We need something to carry heat from a round motor-drive board into the aluminium ring behind it. At 8 A the board loses 6.3 W, almost all of it through its rim. It runs at 48 V, so metal and copper must stay insulated.

Sizes, seen from the board, from its centre:
- Board: 68 mm across. Ring: 56 mm inside, 68 mm outside.
- Three bosses on the ring, 4.4 mm across, at radius 31 and 80°, 200° and 315°. The board is screwed down on them, which leaves a gap of 0.4 mm. They set an encoder's distance, so nothing may lift the board off them.
- Wires pass through 10 mm wide notches in the board's edge, down to radius 29, at 110°, 230° and 350°.

The board is removed for repairs. Seven per robot, 2,800 a year, surroundings up to 45 °C.

The gap is fixed and the faces are not perfectly flat, so a soft sheet suits better than paste, which would also be messy at each repair. I take filled silicone on glass cloth, 3 W/m K, insulating to 4 kV and tacky on one side. A steel-rule die cuts it flat in one stroke.

**Thickness:** 0.5 mm free, squeezed by a fifth to 0.4 mm. It touches everywhere, yet is soft enough for the screws to bring the board down on its bosses.

**Heat:** about 900 mm² is in contact. The drop is 6.3 × 0.0004 / (3 × 0.0009) = 0.9 K, so the pad is no bottleneck.

**Outline:** 68 mm outside and 54 mm inside, which overlaps the ring's inner edge by 1 mm and so covers the metal there. The wire notches match the board's. Round-ended slots, 5 mm wide, leave 0.3 mm round each boss and open outward.

The model, in CadQuery:

```python
"""Thermal pad. Soft filled silicone on glass cloth, 3 W/m K, 4 kV, tacky on one side. It is drawn free, and squeezed by a fifth."""

import cadquery as cq

BOARD = 34
SLEEVE_BOLTS = 31
SLEEVE_ANGLES = (100, 225, 340)
PAD_BORE = 27
PAD_FREE = 0.5
PAD_NOTCH = 5
MOTOR_LEAD = 70
BRAKE_LEAD = 190
LIGHT_LEAD = 310
LEAD_SLOT = 10
NOTCH_FLOOR = 29


def edge_slot(angle, floor, width):
    """A round-ended slot from the radius `floor` outward."""
    return (
        cq.Workplane("XY")
        .center(floor + 30, 0)
        .slot2D(60, width)
        .extrude(PAD_FREE)
        .rotate((0, 0, 0), (0, 0, 1), angle)
    )


def lead_notch(angle):
    return (
        cq.Workplane("XY")
        .center(NOTCH_FLOOR + 5, 0)
        .rect(10, LEAD_SLOT)
        .extrude(PAD_FREE)
        .edges("|Z")
        .fillet(2)
        .rotate((0, 0, 0), (0, 0, 1), angle)
    )


# Seen from the drive board.
pad = cq.Workplane("XY").circle(BOARD).circle(PAD_BORE).extrude(PAD_FREE)

for a in (MOTOR_LEAD, BRAKE_LEAD, LIGHT_LEAD):
    pad = pad.cut(lead_notch(180 - a))

for a in SLEEVE_ANGLES:
    pad = pad.cut(edge_slot(180 - a, SLEEVE_BOLTS - PAD_NOTCH / 2, PAD_NOTCH))

result = pad
```
